The turning half of a ceiling fan motor hangs from its upper bearing by this part, which also closes the motor from above. Heights are from the rotor's middle plane. The rotor's rim is 169.94 mm in diameter up to 7 mm, narrows to 168.6 mm at 10 mm and has a 1 mm chamfer at its top edge; it must stay visible as a band up to 2.25 mm. Its top is at 14.3 mm, with twelve M5 threads at a radius of 80 mm: at 45 degrees to the four blade axes, and at 20 degrees either side of them. The bearing's outer ring is 35 mm across and its upper face is at 29.5 mm; the inner ring, 21.4 mm across, stands still. A fixed coupling begins at 32.5 mm. Coils reach 13 mm up. The part carries 25 N of turning weight and 60 N of spring load. Coil heat must escape, but a 3 mm pin must not enter. It is seen from the room, among aged-brass metalwork; 50,000 a year.

The air gap depends on how true the bearing pocket is to the rotor seat, and a drawn cup is not accurate enough for that. So I draw it from 1.2 mm DC01, then bore both seats in one chucking, taking 0.15 to 0.2 mm off the radius. The seats are masked when the rest is brass plated.

The rotor seat is 170 mm, a 0.06 mm slide fit. The pocket is 35.01 mm, so the cover slides over the bearing. Its floor rests on the outer ring, and a 24 mm hole keeps it off the inner one. The pocket's top is at 30.6 mm, about 2 mm under the coupling.

The outside is 172 mm across, with a flat shoulder at 15.5 mm for the twelve 5.5 mm screw holes. The middle rises to 19.5 mm and clears the coils by 5 mm. It has 24 radial vents, 22 mm long and 2.5 mm wide, too narrow for the pin.

The part in CadQuery (millimetres):

```python
"""Upper cover."""

import math

import cadquery as cq

M5_HOLE = 5.5
COVER_R, COVER_T, BAND_W = 86, 1.2, 4.5
SKIM = 0.15  # bored out of the drawn seats
COVER_TOP = 15.5
CROWN_Z = 19.5
BEARING_D = 35
BEARING_W = 11
POCKET_D = BEARING_D + 0.01  # H7: the cover slides over the bearing
UPPER_BEARING_Z = 18.5
POCKET_R, POCKET_HOLE_R = BEARING_D / 2 - SKIM + COVER_T, 12
UPPER_FLOOR = UPPER_BEARING_Z + BEARING_W
POCKET_TOP = UPPER_FLOOR - SKIM + COVER_T
UPPER_PROFILE = [(COVER_R, BAND_W / 2), (COVER_R, COVER_TOP, 2.4), (66, COVER_TOP, 2.4), (61, CROWN_Z, 4), (POCKET_R, CROWN_Z, 2.4), (POCKET_R, POCKET_TOP, 2.2), (POCKET_HOLE_R, POCKET_TOP)]
SEAT_D, SEAT_END = 170, 10.5  # the cover's bore on the rotor
COVER_VENT_R, COVER_VENT_L, COVER_VENT_W, COVER_VENTS = 44, 22, 2.5, 24  # too narrow for a 3 mm test pin
SCREW_R, FOOT_ANGLE = 80, 20
BLADES = 4
COVER_SCREW_ANGLES = [(i + 0.5) * 360 / BLADES for i in range(BLADES)]
IRON_SCREW_ANGLES = [i * 360 / BLADES + a for i in range(BLADES) for a in (-FOOT_ANGLE, FOOT_ANGLE)]


def polar(r, angle):
    return r * math.cos(math.radians(angle)), r * math.sin(math.radians(angle))


def outline(profile):
    """The area between a profile, its corners rounded, and the axis."""
    path = cq.Workplane("XZ").moveTo(0, profile[0][1]).lineTo(*profile[0])
    for before, (x, z, r), after in zip(profile, profile[1:-1], profile[2:]):
        corner = cq.Vector(x, z)
        u = (cq.Vector(*before[:2]) - corner).normalized()
        v = (cq.Vector(*after[:2]) - corner).normalized()
        half = u.getAngle(v) / 2
        start = corner + u * (r / math.tan(half))
        middle = corner + (u + v).normalized() * (r / math.sin(half) - r)
        end = corner + v * (r / math.tan(half))
        path = path.lineTo(start.x, start.y).threePointArc((middle.x, middle.y), (end.x, end.y))
    return path.lineTo(0, profile[-1][1]).close()


def drawn(profile, t):
    """A closed shell of sheet; the bores open its bottom and top."""
    outside = outline(profile).revolve(360, (0, 0, 0), (0, 1, 0))
    inside = outline(profile).offset2D(-t).revolve(360, (0, 0, 0), (0, 1, 0))
    return outside.cut(inside)


ROTOR_SCREWS = [polar(SCREW_R, a) for a in COVER_SCREW_ANGLES + IRON_SCREW_ANGLES]

screw_holes = (
    cq.Workplane("XY", origin=(0, 0, COVER_TOP))
    .pushPoints(ROTOR_SCREWS)
    .circle(M5_HOLE / 2)
    .extrude(-3)
)
vents = (
    cq.Workplane("XY", origin=(0, 0, CROWN_Z))
    .polarArray(COVER_VENT_R, 0, 360, COVER_VENTS)
    .slot2D(COVER_VENT_L, COVER_VENT_W)
    .extrude(-3)
)

cover = (
    drawn(UPPER_PROFILE, COVER_T)
    .cut(cq.Workplane("XY").circle(SEAT_D / 2).extrude(SEAT_END))
    .cut(cq.Workplane("XY").circle(POCKET_D / 2).extrude(UPPER_FLOOR))  # 6202 bearing
    .cut(cq.Workplane("XY").circle(POCKET_HOLE_R).extrude(POCKET_TOP + 1))
    .cut(screw_holes)
    .cut(vents)
)

result = cover
```
